Please design the back and side walls of a wall-hung control enclosure, hosed daily with mild detergent. Outside it is 300 wide, 400 high and 185 deep. Datum: x from the middle, y back from the front plane, z from mid-height.

A roof and a floor, 1.52 thick, are welded in flush and carry on your front profile. The door's foam, 15 wide, runs up at x = ±130.5 with its free face at y = -14.1; a narrow edge must press 1.9 into it. The latch cam pulls forward on a face at y = 1.5, from x = -133 to -145. Two hinge leaves are welded on at the front right. A plate 250 wide goes in from the front.

The box hangs, 24 kg in all, on M8 bolts through the back at x = ±130, z = ±180. Right wall: M20 glands at (y, z) = (106, 160) and (135, -150). Left wall: four M4 screws, 65 square about (79.5, -128.5).

Mild detergent suits 304 stainless, left unpainted. Back and sides come from one 1.52 blank, laser cut and folded six times, so the two rear corners have no seams to weld or leak.

At the front each side turns in as a 20 wide rim. The latch cam bears behind it, and the hinge leaves are welded in front of it. It leaves 260 clear, 5 a side for the plate. From the rim a lip runs 16 forward to y = -16, which is the 1.9 squeeze. Only its 1.52 edge meets the foam, so the closing force stays low.

The rims are cut to a mitre at top and bottom, where those of the roof and floor meet them with 0.2 for the weld. The holes are plain clearance sizes: 20.5 for M20, 4.3 for M4 and 8.4 for the M8 bolts. The M8 holes lie 20 from the sides and ends, close to the walls that stiffen the back.

The model, in OpenSCAD:

```openscad
// Body. Back and both sides in one blank, with rims and sealing lips; the seam welds fill the corner reliefs.

$fn = 96;
eps = 0.01;

SHEET = 1.52;
BEND = 2 * SHEET;  // outside radius
SEAM_GAP = 0.2;  // at seams, mitres and corners, closed by the weld
WIDTH = 300;
HEIGHT = 400;
DEPTH = 185;
RIM = 20;
LIP = 16;
CLEAR_W = WIDTH - 2 * RIM;
CLEAR_H = HEIGHT - 2 * RIM;
GLAND_HOLE = 20.5;  // for M20 glands, IEC 62444
GLANDS = [[106, 160], [135, -150]];  // y, z in the right wall
FIXING_HOLE = 4.3;  // M4 close clearance, ISO 273
SIDE_HOLES_AT = [79.5, -128.5];  // y, z in the left wall
SIDE_HOLES_PITCH = 65;
LUG_INSET = 20;  // bolt from the box's side and end
LUG_PITCH = [WIDTH - 2 * LUG_INSET, HEIGHT - 2 * LUG_INSET];
M8_CLOSE = 8.4;

function reversed(points) = [for (i = [len(points) - 1 : -1 : 0]) points[i]];

// The points of a right half, followed by those of the left.
function symmetric(half) = concat(half, [for (p = reversed(half)) [-p.x, p.y]]);

function arc(centre, r, from, to, steps = $fn / 4) =
    [for (i = [0 : steps]) let (a = from + (to - from) * i / steps)
        centre + r * [cos(a), sin(a)]];

// Right half of one face of the sheet, from the lip's edge to the back.
function sheet_face(lip_r, wall_r) = concat(
    [[CLEAR_W / 2 + BEND - lip_r, -LIP]],
    arc([CLEAR_W / 2 + BEND, SHEET - BEND], lip_r, 180, 90),
    arc([WIDTH / 2 - BEND, BEND], wall_r, -90, 0),
    arc([WIDTH / 2 - BEND, DEPTH - BEND], wall_r, 0, 90)
);

mitre = [
    [CLEAR_W / 2 + BEND, CLEAR_H / 2 - SEAM_GAP],
    [CLEAR_W / 2 + BEND, CLEAR_H / 2 + BEND - SEAM_GAP],
    [WIDTH / 2 - BEND, HEIGHT / 2 - BEND - SEAM_GAP],
    [WIDTH / 2 - BEND, HEIGHT / 2 + eps]
];

// Section of the folded sheet: its outside, then back along its inside.
module folded() {
    polygon(concat(
        symmetric(sheet_face(SHEET, BEND)),
        reversed(symmetric(sheet_face(BEND, SHEET)))
    ));
}

module body() {
    difference() {
        linear_extrude(HEIGHT, center = true)
            folded();

        // Rims and lips, mitred at both ends
        for (end = [0, 1])
            mirror([0, 0, end])
                rotate([90, 0, 0])
                    linear_extrude(2 * (LIP + eps), center = true)
                        polygon(symmetric(mitre));

        // Glands in the right wall
        for (p = GLANDS)
            translate([0, p.x, p.y])
                rotate([0, 90, 0])
                    cylinder(d = GLAND_HOLE, h = WIDTH);

        // Fixing holes in the left wall
        for (y = [-1, 1], z = [-1, 1])
            translate([0, SIDE_HOLES_AT.x + y * SIDE_HOLES_PITCH / 2, SIDE_HOLES_AT.y + z * SIDE_HOLES_PITCH / 2])
                rotate([0, -90, 0])
                    cylinder(d = FIXING_HOLE, h = WIDTH);

        // Lug bolts through the back
        for (x = [-1, 1], z = [-1, 1])
            translate([x * LUG_PITCH.x / 2, DEPTH + eps, z * LUG_PITCH.y / 2])
                rotate([90, 0, 0])
                    cylinder(d = M8_CLOSE, h = SHEET + 2 * eps);
    }
}

body();
```
